Each control housing on a lifting arm's handle needs a removable cover that carries four 22 mm push-buttons with 36 mm heads, one of them 40 mm on half the covers, pressed all day with gloves. The housing is 260 x 110 mm. Measured from its centre, M4 threads in the end walls lie 126 mm out lengthwise, at 41 mm to one side and 23 mm to the other. On that second side the 8 mm end walls rise above the cover from 35 mm outwards, to hang on the handlebar. Two housings an arm make 120 covers a year.

Gloves and constant pressing would soon wear paint off a cover, so it is brushed 304 stainless sheet, 2 mm thick and left bare. It is laser-cut flat and tumbled to take off the edges, with no bends.

The four 22.5 mm holes stand 56 mm apart, which leaves at least 18 mm between button heads, so a gloved finger finds one at a time. The row lies 5 mm off the centreline, away from the handlebar.

At both ends the side towards the bar is cut back by 13 mm, starting 33 mm from the centreline. That clears the rising end walls by 2 mm sideways and 5 mm lengthwise, and the cover can be slid out from under the bar. Four 4.5 mm holes take the M4 screws.

The part in build123d (millimetres):

```python
"""Button lid. x is measured from the handlebar's axis, so the housing's centre lies at x = -69, y = 0; the underside is z = 0."""

from build123d import *

CLEAR = {4: 4.5, 5: 5.5, 6: 6.6, 8: 9, 10: 11, 12: 13.5, 16: 17.5, 20: 22}
POD_L = 260
POD_W = 110
POD_T = 2
POD_END_T = 8
POD_X = -69
BUTTON_PITCH, PANEL_HOLE = 56, 22.5  # IEC 60947-5-1 panel holes


def outline(points, plane=Plane.XY, radius=0):
    with BuildSketch(plane) as sketch:
        Polygon(*points, align=None)
        if radius:
            fillet(sketch.vertices(), radius)
    return sketch.sketch


def holes(places, diameter):
    with Locations(*places):
        Hole(diameter / 2)


POD_SCREW_X, POD_WEB_X = (POD_X - POD_W / 2 + 14, POD_X + POD_W / 2 - 32), -34
POD_END_Y = POD_L / 2 - POD_END_T / 2
LID_SCREWS = [Pos(x, side * POD_END_Y) for x in POD_SCREW_X for side in (-1, 1)]
BUTTONS = [Pos(POD_X - 5, (k - 1.5) * BUTTON_PITCH) for k in range(4)]

front, back, notch = POD_X + POD_W / 2, POD_X - POD_W / 2, POD_WEB_X - 2
half = [(back, POD_L / 2), (notch, POD_L / 2), (notch, POD_L / 2 - POD_END_T - 5), (front, POD_L / 2 - POD_END_T - 5)]
with BuildPart() as piece:
    extrude(outline([(x, -y) for x, y in half] + half[::-1], radius=1.5), amount=POD_T)
    holes(LID_SCREWS, CLEAR[4])
    holes(BUTTONS, PANEL_HOLE)

result = piece.part
```
